- Main member of a lower suspension arm.
- Datum: the centre of the arm's forward pivot eye, a steel sleeve 44.45 mm across and 56 long. Its axis runs fore and aft.
- The leg ends at a ball-joint cup, 47.6 mm across and 38 high, centred 355 mm outboard and 310 mm back in the arm's plane. The cup's top leans 12° toward the eye's end of the arm, and 3° inboard.
- A damper bracket stands on top, 135 mm outboard and 110 mm back.
- A lighter brace from a second eye meets the leg's side about 100 mm before the cup's centre.
- A strap, 22 × 9.5 mm and 230 long, is welded underneath below the bracket.
- A hard landing lifts the cup with 8.4 kN, and the damper holds against it. The brace takes almost none of this.
- Stones and mud. 24 a year of this hand.

Bending at the damper bracket sizes the leg. From there to the cup is 297 mm, so the moment is 8.4 × 297 = 2.5 kN m.

A square tube of 38.1 mm with 6.35 mm wall has a modulus of about 6.7 cm³ and would reach 375 MPa, too much for S355. With the strap the section rises to about 9.2 cm³ and the stress falls to about 275 MPa. Beyond the strap the moment has dropped enough for the bare tube.

Square tube gives flat seats for bracket, strap and brace, and resists twist. It is sawn from stock and coped at both ends, so that it wraps the round eye and cup and the weld follows a close joint. The thin tips of the copes are trimmed off, as they would burn away in welding.

On top of the cup the joint is not close. The cup leans toward the leg, so its rim lies about 4.5 mm below the tube's top, and the 6.35 mm wall hardly meets it. There a 3 mm fillet is laid on the rim, against the tube's end and clear of the bore. It has little to carry, as the moment there is only 8.4 × 27 = 0.23 kN m.

Because the cup leans, its cope is askew to the tube. The leg is therefore handed and cannot be turned over for the opposite corner.

The part in build123d (millimetres):

```python
"""Lower leg.

The origin is on the leg's centre line, 17.2 outboard of the eye's centre; z runs along the leg to the cup, y up, x toward the brace.
"""

from math import atan2, degrees, hypot, radians, sqrt, tan
from build123d import *

PLATE = 6.35
TUBE = 50.8
TUBE_WALL = 7.938
TUBE_CORNER = 9.5
AXLE_Y = 805
KINGPIN_X = 580
PIVOT_X = 230
BALL_SPAN = 260
ARM_RISE = 40
LOWER_EYES, UPPER_EYES, LOWER_LEG, UPPER_LEG = (-310, 40), (-80, 130), 38.1, 31.75
EYE_D = 44.45
CUP_D = 47.625
KICK, KINK_Y = 12, 715
RAIL_Z = 250
TOP_RAIL_Z = RAIL_Z + BALL_SPAN
X, Y, Z = Vector(1, 0, 0), Vector(0, 1, 0), Vector(0, 0, 1)
HOME, FLIP = Location(), Rot(180, 0, 0)
CUT = Mode.SUBTRACT


def at(origin, z, x=None):
    """A place from its origin and axes."""
    return Location(Plane(Vector(origin), x_dir=None if x is None else Vector(x), z_dir=Vector(z)))


def spot(place, *point):
    """Where a point of that place lies."""
    return (place * Pos(*(point or (0, 0, 0)))).position


def way(place, direction=Z):
    """Where a direction of that place points."""
    return spot(place, *direction) - place.position


def disc(d, z0, z1, place=HOME, mode=Mode.ADD):
    with Locations(place * Pos(0, 0, (z0 + z1) / 2)):
        Cylinder(d / 2, abs(z1 - z0), mode=mode)


def box_tube(z0, z1, w=TUBE, h=TUBE, wall=TUBE_WALL, corner=TUBE_CORNER, mitres=(0, 0)):
    """Square tube along z; a mitre moves its end by tan(mitre) times x."""
    with BuildSketch(Plane.XY.offset(z0 - w)) as section:
        RectangleRounded(w, h, corner)
        RectangleRounded(w - 2 * wall, h - 2 * wall, corner - wall, mode=CUT)
    extrude(section.sketch, z1 - z0 + 2 * w)
    for z, mitre, keep in ((z0, mitres[0], Keep.TOP), (z1, mitres[1], Keep.BOTTOM)):
        split(bisect_by=Plane((0, 0, z), z_dir=(-tan(radians(mitre)), 0, 1)), keep=keep)


KICKED = Pos(0, -KINK_Y, RAIL_Z) * Rot(-KICK, 0, 0)  # y back along the arm's pivots, which drop 12 degrees toward the rear
KICK_AXIS = way(KICKED, Y)
ARM_L, ARM_SLOPE = hypot(KINGPIN_X - PIVOT_X, ARM_RISE), degrees(atan2(ARM_RISE, KINGPIN_X - PIVOT_X))
CUPS = [Pos(KINGPIN_X, -AXLE_Y, z - ARM_RISE) * Rot(0, ARM_SLOPE, 0) * turn for z, turn in ((RAIL_Z, HOME), (TOP_RAIL_Z, FLIP))]
LOWER_PIVOT = spot(KICKED, PIVOT_X, (KICKED.inverse() * CUPS[0]).position.Y, 0)
LOWER = at(LOWER_PIVOT, (CUPS[0].position - LOWER_PIVOT).cross(KICK_AXIS), CUPS[0].position - LOWER_PIVOT)  # x out along the arm, y along its pivots
UPPER = Pos(PIVOT_X, -AXLE_Y, TOP_RAIL_Z) * Rot(0, ARM_SLOPE, 0)


def leg_places(arm, cup, eyes, size):
    """In an arm's plane: the main leg runs from one eye to the cup, the brace from the other eye to the main leg's side."""
    starts = [spot(arm, EYE_D / 2 - 5, v, 0) for v in eyes]
    main = (cup.position - starts[0]).normalized()
    meet = cup.position - main * (2.6 * size)
    return [at(p, d, way(arm).cross(d)) for p, d in ((starts[0], main), (starts[1], meet - starts[1]))]


WISHBONES = [(LOWER, CUPS[0], LOWER_EYES, LOWER_LEG), (UPPER, CUPS[1], UPPER_EYES, UPPER_LEG)]
level = 0
k = 0
wall = PLATE

arm, cup, eyes, size = WISHBONES[level]
places = leg_places(*WISHBONES[level])
local = places[k].inverse()
with BuildPart() as tube:
    box_tube(-size, 1.4 * ARM_L, size, size, wall, wall + 1)
    split(bisect_by=Plane(local * arm * at((sqrt((EYE_D / 2) ** 2 - (size / 2 - 1.5) ** 2), 0, 0), X)))
    disc(EYE_D, -2 * size, 2 * size, local * arm * at((0, eyes[k], 0), Y), CUT)
    if k:
        split(bisect_by=Plane(local * places[0] * at((size / 2, 0, 0), X)))
    else:
        axis = way(local * cup)
        back = (axis * axis.Z - Z).normalized()
        split(bisect_by=Plane(spot(local * cup) + back * sqrt((CUP_D / 2) ** 2 - (size / 2 - 3) ** 2), z_dir=back))
        disc(CUP_D, -size, size, local * cup, CUT)  # on top the tube's end stands above the cup's rim: weld it there with a 3 mm fillet on the rim

result = tube.part
```
